This is the front half of a toy robot's head, which is also its torso; from the head's centre, x sideways, y up and z forward, it meets the rear half at z = 0 on an outline 65 wide and 68 high, and there four tubes with 2 mm screws end at z 12, at x ±14, y 24 and -25.5. The face unit is clamped to it at z 24.5 round an oval window of 41.8 x 35.6, with 4 mm posts at x ±23; half seats are needed for arm pegs of 6.5 mm, 8.6 long, entering at (±32.4, -20.9) and sloping 25 degrees down outward, for a 9 mm neck that comes up through the underside at y -33.7, has a 12 mm flange with a stop sector 2.9 thick and 8.5 in radius at the rear, and must stop after 45 degrees each way, for 22.4 mm ear cups at y 3.8, and for the headband's tabs, 5 x 3 mm, at (±25.4, 25.8). O-rings of 1.5 mm cord brake the arms and the neck, each just inside its wall. It also carries a cell of 37 x 25 x 6 mm above the neck, takes 25 N on a fist 41.7 mm outside the collar, and is needed 200,000 times a year.

White ABS, injection moulded with a 2 mm wall: it is the visible skin and the frame in one. The seats for arms, neck and ear cups lie on the seam, so each is half-round and the mould opens straight along z.

The arm sets the shoulder. 25 N at 43.2 mm from the middle of the collar's wall is 1,080 N mm, too much for one thin wall. The peg therefore runs in a 3 mm collar and again in a 1.6 mm rib at its tail. The two are 6.3 mm apart, so the rib takes 1,080 / 6.3 = 171 N. 

A shelf from shoulder to shoulder, with low walls 39 mm apart, is the cell's tray. Two walls under it end at the seam and stop the neck, and a full push at the fist sets how tall the neck's stop sector must be where it meets them. With the arm straight, the fist is 32.4 + 41.7 x cos 25° = 70.2 mm from the neck's axis. 25 N there is 1,755 N mm, or 240 N on the end of one wall, 7.3 mm from the axis. On 1.6 x 2.9 mm that would be 52 MPa and crush them, as ABS yields at about 40. The neck's designer is therefore asked to raise the sector's rim, from a radius of 6 mm outward, from 2.9 to 5.5 mm; further in it stays low, to let the microphone's lead out of the neck. The walls run up to the shelf and meet the rim over its full height, and the pressure falls to 27 MPa. A lip 0.9 thick and 1.2 high lines up the rear half, and 4 mm bosses start at z 12 to meet its tubes.

The model, in CadQuery:

```python
"""Front shell."""

import math

import cadquery as cq

DRAFT, BOSS_DRAFT = 0.7, 1  # ribs and cores; round bosses
CONE = 0.025  # slope of round faces that stand across a parting
PLAY, RUN = 0.1, 0.2  # clearance of moulded fits: on each side, and across
CORD, SQUEEZE = 1.5, 0.22  # the O-rings that brake the joints; 15 to 29% at 0.1 of scatter
RING_GAP = CORD * (1 - SQUEEZE)
RAMP, RAMP_L = 0.5, 1.4  # at each half seat's edge: it squeezes the ring at 20 degrees as the peg is laid in
ROOT, LEAD_IN, FLANGE = 0.5, 0.35, 1.3  # radius at a peg's root, chamfer of its bore, thickness of the flange behind its ring
SHELL_PILOT = 1.6
SHOULDER_X, SHOULDER_Y, SHOULDER_DROP = 32.4, -20.9, 25  # the collar's face, from the head's centre; degrees below level
HEAD_WALL = 2
EQUATOR = (32.5, -33.6, 34.4, 3, 2.6, 0)
FACE = (25.6, -22.4, 22.6, 3.7, 2.9, 0)
FACE_Z = 24.5
FRONT_PROFILE = [(0, 0), (6, 0.02), (12.5, 0.09), (17.5, 0.23), (21, 0.45), (23.2, 0.71), (FACE_Z, 0.97)]  # z, share of the way from equator to face
LIP, LIP_HEIGHT = 0.9, 1.2
HEAD_SCREWS = [(x, y) for x in (-14, 14) for y in (24, -25.5)]
BOSS = 4
BOSS_Z = 12
COLLAR, COLLAR_BLEND = 12.6, 1.2
SHOULDER_PEG = 6.5
COLLAR_WALL = 3
SHOULDER_TAIL, TAIL_RIB, TAIL_BOX = 8.6, 1.6, 10.6  # the peg's end, from the collar's face; the rib that it runs in, and the width between that rib's webs
NECK = 9
NECK_LENGTH = 2.9
NECK_FLANGE = 12
NECK_LAND, NECK_Y = 14, -33.7  # the flat thrust faces of head and waist, and their height
RIB = 1.2
WINDOW_INSET = 4.7
FACE_POST_X = 23
FACE_POST = 4
EAR_Y = 3.8
EAR_STEP = 22.4
BAND_TAB_AT = (25.4, 25.8)
BAND_TAB_ANGLE = 41
BAND_TAB = 5
BAND_TAB_W = 3
SHELF_Y = -20.2
SHELF_W = 39


def oval(z, half, low, high, n_low, n_high, mid, count=40):
    """A closed outline at height z, even about x = 0. Fullness 2 is an ellipse, 3 is full, 6 is nearly square."""
    points = []
    for k in range(count):
        t = 2 * math.pi * (k + count // 8 + 0.5) / count
        c, s = math.cos(t), math.sin(t)
        n, reach = (n_high, high - mid) if s > 0 else (n_low, mid - low)
        r = (abs(c) ** n + abs(s) ** n) ** (-1 / n)
        points.append(cq.Vector(half * r * c, mid + reach * r * s, z))
    return cq.Wire.assembleEdges([cq.Edge.makeSpline(points, periodic=True, parameters=list(range(count + 1)))])


def inset(outline, by):
    half, low, high, *rest = outline
    return (half - by, low + by, high - by, *rest)


def even(rows, count):
    """Rows at even steps, on curves that pass through the given ones without overshoot."""
    steps = [math.hypot(b[0] - a[0], max(abs(v - u) for u, v in zip(a[1:4], b[1:4]))) for a, b in zip(rows, rows[1:])]
    rates = [[(v - u) / h for u, v in zip(a, b)] for a, b, h in zip(rows, rows[1:], steps)]
    slopes = [rates[0], *([2 * p * q / (p + q) if p * q > 0 else 0 for p, q in zip(a, b)] for a, b in zip(rates, rates[1:])), rates[-1]]
    run, out = [sum(steps[:k]) for k in range(len(steps) + 1)], []
    for i in range(count):
        s = run[-1] * i / (count - 1)
        k = min(sum(start <= s for start in run), len(steps)) - 1
        t, h = (s - run[k]) / steps[k], steps[k]
        out.append(tuple((1 + 2 * t) * (1 - t) ** 2 * a + t * (1 - t) ** 2 * h * p + t * t * (3 - 2 * t) * b + t * t * (t - 1) * h * q for a, b, p, q in zip(rows[k], rows[k + 1], slopes[k], slopes[k + 1])))
    return out


def thinned(rows, wall):
    """The rows of the room behind a wall."""
    near = [(rows[max(k - 1, 0)], rows[min(k + 1, len(rows) - 1)]) for k in range(len(rows))]
    return [(r[0], *(r[i] + way * wall * math.hypot(1, (b[i] - a[i]) / (b[0] - a[0])) for i, way in ((1, -1), (2, 1), (3, -1))), *r[4:]) for r, (a, b) in zip(rows, near)]


def skin(rows):
    """A smooth solid through rows of (z, outline)."""
    return cq.Solid.makeLoft([oval(*row) for row in rows])


def post(d, z0, z1, draft=BOSS_DRAFT):
    """A round post, d across at z0, that grows by its draft toward z1."""
    height = z1 - z0
    return cq.Solid.makeCone(d / 2, d / 2 + height * math.tan(math.radians(draft)), height, cq.Vector(0, 0, z0), cq.Vector(0, 0, 1))


def pilot(d, z0, z1):
    """The cored hole for a tapping screw, with its mouth at z0."""
    return post(d + 0.06, z0, z1, -DRAFT)


def at_screws(shape):
    return cq.Workplane("XY").pushPoints(HEAD_SCREWS).eachpoint(lambda loc: shape.moved(loc))


def block(plane, x, y, length, width, depth):
    """A block centred at (x, y), length by width at the plane, that grows by its draft with sharp corners."""
    growth = 2 * depth * math.tan(math.radians(DRAFT))
    return (
        cq.Workplane(plane)
        .workplane(offset=depth)
        .center(x, y)
        .rect(length + growth, width + growth)
        .extrude(-depth, taper=DRAFT)
    )


def turned(points, plane):
    """A profile of (along, radius), turned about the plane's x axis; a third number rounds that corner."""
    profile = cq.Sketch().face(cq.Wire.makePolygon([cq.Vector(p[0], p[1], 0) for p in points], close=True))
    for along, radius, round_by in (p for p in points if p[2:]):
        profile = profile.vertices(cq.selectors.NearestToPointSelector((along, radius, 0))).fillet(round_by).reset()
    return cq.Workplane(plane).placeSketch(profile).revolve(360, (0, 0, 0), (1, 0, 0))


def peg_seat(d, wall, plane, tail=0, tail_d=0):
    """What is cut from both halves for a peg: a chamfered bore, room for ring and flange, the tail's bore, and the ramps at the parting."""
    r, crown, gland, ring = (d + RUN) / 2, (d + CORD) / 2, d / 2 + CORD + 0.3, -wall - RING_GAP
    back = ring - FLANGE - 0.3
    bore = [(1, 0), (1, r + LEAD_IN), (0, r + LEAD_IN), (-LEAD_IN, r), (LEAD_IN - wall, r), (-wall - CONE * (r + LEAD_IN - crown), r + LEAD_IN), (-wall - CONE * (gland - crown), gland)]
    pocket = [(ring + 0.2, gland), (ring, gland - 0.2), (back + CONE * CORD, gland - 0.2)]
    end = [(back, (tail_d + RUN) / 2), (-tail - 0.5, (tail_d + RUN) / 2), (-tail - 0.6, 0)] if tail else [(back - CONE * crown, 0)]
    ramps = (
        cq.Workplane(cq.Plane(plane.origin, plane.xDir, -plane.yDir))
        .polyline([(RAMP - wall, 0), (-wall - RAMP / 2, 1.5 * RAMP_L), (-wall - RAMP / 2, -1.5 * RAMP_L)])
        .close()
        .extrude(gland, both=True)
        .intersect(turned([(0, 0), (0, gland - 0.05), (ring, gland - 0.05), (ring, 0)], plane))
    )
    return [turned(bore + pocket + end, plane), ramps]


UPRIGHT = cq.Plane((0, 0, 0), (0, 1, 0), (0, 0, 1))  # turned profiles about the y axis


def shoulder_plane(side):
    """On the collar's face: x runs out along the arm."""
    drop = math.radians(SHOULDER_DROP)
    return cq.Plane((side * SHOULDER_X, SHOULDER_Y, 0), (side * math.cos(drop), -math.sin(drop), 0), (0, 0, 1))


def band_tab_place(side):
    angle = math.radians(BAND_TAB_ANGLE)
    return cq.Plane((side * BAND_TAB_AT[0], BAND_TAB_AT[1], 0), (side * math.cos(angle), math.sin(angle), 0), (0, 0, 1))


def front_skin(wall=0):
    rows = [(z, *(a + (b - a) * share for a, b in zip(EQUATOR, FACE))) for z, share in FRONT_PROFILE]
    if not wall:
        return skin(even(rows, 14))
    rows = thinned(even([(-3, *inset(EQUATOR, -0.05)), *rows], 16), wall)
    end = FACE_Z - wall
    a, b = next((a, b) for a, b in zip(rows, rows[1:]) if b[0] > end)
    last = tuple(u + (v - u) * (end - a[0]) / (b[0] - a[0]) for u, v in zip(a, b))
    return skin(even([r for r in rows if r[0] < end - 0.8] + [last], 12))


def lip_plate():
    """The seam's lip and all within it; it stops short of ears, shoulders, neck and headband tabs."""
    outline = oval(-LIP_HEIGHT, *inset(EQUATOR, HEAD_WALL - LIP))
    return (
        cq.Workplane(obj=cq.Solid.extrudeLinear(outline, [], cq.Vector(0, 0, LIP_HEIGHT + 0.5)))
        .cut(cq.Workplane("XY").pushPoints([(-34, 0), (34, 0)]).box(2 * (34 - 21), 80, 10))
        .cut(cq.Workplane("XY").center(0, EQUATOR[1]).box(2 * 10.5, 14, 10))
    )


def seam_openings():
    """What passes through the seam: ear cups, shoulder pegs, neck and the headband's tabs."""
    tools = peg_seat(NECK, NECK_LENGTH, cq.Plane((0, NECK_Y, 0), (0, -1, 0), (0, 0, 1)))
    for side in (-1, 1):
        tools.append(cq.Workplane("YZ", origin=(side * 24, EAR_Y, 0)).circle(EAR_STEP / 2 + PLAY).extrude(side * 12))
        tools += peg_seat(SHOULDER_PEG, COLLAR_WALL, shoulder_plane(side), SHOULDER_TAIL, SHOULDER_PEG)
        tools.append(cq.Workplane(band_tab_place(side)).center(-1, 0).box(6, BAND_TAB + 2 * PLAY, BAND_TAB_W + RUN))
    return tools


def collar(side):
    r, root = COLLAR / 2, SHOULDER_PEG / 2 + ROOT
    return turned([(CONE * root, 0), (-CONE * (r - root), r, 0.5), (-7, r + 0.2), (-7, 0)], shoulder_plane(side))


def above_seam():
    return cq.Workplane("XY").box(120, 120, 60, centered=(True, True, False))


def shell_body(half):
    """A shell's outside: the collars blend into it, and a flat land under it runs on the waist's."""
    land = turned([(NECK_Y, 0), (NECK_Y, NECK_LAND / 2), (NECK_Y + 1.2, NECK_LAND / 2 + 1), (NECK_Y + 1.2, 0)], UPRIGHT)
    body = collar(-1).union(collar(1)).union(land).intersect(above_seam()).union(half)
    barrels = body.faces("%CONE").filter(lambda f: abs(f.Center().x) > NECK_LAND).edges().vals()
    return body.faces("%BSPLINE").edges().filter(lambda e: any(e.isSame(b) for b in barrels)).fillet(COLLAR_BLEND)


def seat_ribs(depth):
    """The pad under the neck's ring, and at each shoulder the rib for the peg's tail with its two webs."""
    ribs = block("XY", 0, NECK_Y + NECK_LENGTH + 0.15 - 2.5 / 2, 2 * NECK, 2.5, depth)
    for side in (-1, 1):
        plane = shoulder_plane(side)
        room = SHOULDER_TAIL - TAIL_RIB + 2  # open toward the arm
        ribs = ribs.union(
            block(plane, -SHOULDER_TAIL / 2, 0, SHOULDER_TAIL, TAIL_BOX + 2 * RIB, depth).cut(
                cq.Workplane(plane)
                .center(2 - room / 2, 0)
                .rect(room, TAIL_BOX)
                .extrude(depth, taper=DRAFT)
            )
        )
    return ribs


def face_window():
    """The opening for the eye mask, with a notch for each of the bezel's posts."""
    z = FACE_Z - HEAD_WALL - 0.5
    opening = cq.Solid.extrudeLinear(oval(z, *inset(FACE, WINDOW_INSET)), [], cq.Vector(0, 0, 4))
    notch = FACE_POST + 2 * RUN
    return cq.Workplane("XY", origin=(0, 0, z)).slot2D(2 * FACE_POST_X + notch, notch).extrude(4).union(opening)


def make_front_shell():
    # the cell's tray from one shoulder's rib to the other, and under it two walls whose ends stop the neck
    tray = block("XY", 0, SHELF_Y - RIB / 2, SHELF_W + 8, RIB, FACE_Z)
    for s in (-1, 1):
        tray = tray.union(block("XY", s * (SHELF_W + RIB) / 2, SHELF_Y + 1, RIB, 3, FACE_Z))
        tray = tray.union(block("XY", s * (NECK_FLANGE / 2 + 1.3), SHELF_Y - 8, 1.6, 15, FACE_Z))
    inside = (
        tray.union(seat_ribs(FACE_Z))
        .union(at_screws(post(BOSS, BOSS_Z, FACE_Z)))
        .intersect(front_skin(HEAD_WALL / 2))
        .intersect(above_seam())
    )
    # cored down to the wall
    pilots = cq.Workplane(obj=front_skin(HEAD_WALL - 0.2)).intersect(
        cq.Workplane(obj=cq.Compound.makeCompound(at_screws(pilot(SHELL_PILOT, BOSS_Z, FACE_Z)).vals()))
    )
    shell = (
        shell_body(front_skin())
        .union(lip_plate())
        .cut(front_skin(HEAD_WALL))
        .union(inside)
    )
    for tool in [*seam_openings(), face_window(), pilots]:
        shell = shell.cut(tool)
    return shell


result = make_front_shell()
```
